Installers lift an air shower cabin off its skid by eye bolts in its top corners. This part receives one eye bolt. Datum: the bolt's vertical axis, and the underside of the cabinet's 1 mm top sheet.

- Takes a DIN 580 M16 eye bolt with 27 mm of thread, entered through a hole in the top sheet.
- Worst load 2,800 N straight up, when two of four bolts carry the cabin.
- A 3 mm steel angle stands beside it and leads the load into both cabinet walls. Its two inner faces are 12.5 mm from the axis and run from 20 to 120 mm below the datum.
- The cabinet must stay closed to air when the bolt is out.
- Painted along with the cabinet. 800 a year.

Bar stock does nearly all of this. A 25 mm round of S235 touches both faces of the angle, so it is sawn to 55 mm, drilled, tapped and welded in; the thread is masked when the cabinet is powder coated.

The M16 thread is 30 mm deep, which takes the 26 mm that the bolt reaches below the top sheet. The core hole goes on to 42 mm to give the tap room, and the last 13 mm stay solid, so the socket is blind and lets no air through.

The length also gives 35 mm of contact beside the angle. Two welds of that length with a 3 mm throat carry 2,800 / (2 × 35 × 3) = 13 MPa. The ring of steel round the thread, 290 mm², sees about 10 MPa.

The part in OpenSCAD (millimetres):

```openscad
// Lifting socket. Blind, so that the cabinet stays shut without its eye bolt.

$fn = 96;

// four DIN 580 eye bolts lift the cabin off its skid
EYE_THREAD = 16;
EYE_DEPTH = 30;
EYE_CORE = 14;
EYE_DRILLED = 42;

SOCKET_D = 25;
SOCKET_L = 55;

eps = 0.01;

module disc(diameter, low, high) {
    translate([0, 0, low])
        cylinder(d = diameter, h = high - low);
}

difference() {
    disc(SOCKET_D, -SOCKET_L, 0);
    disc(EYE_THREAD, -EYE_DEPTH, eps);
    rotate_extrude()
        polygon([
            [0, eps],
            [EYE_CORE / 2, eps],
            [EYE_CORE / 2, 0.3 * EYE_CORE - EYE_DRILLED],
            [0, -EYE_DRILLED]
        ]);
}
```
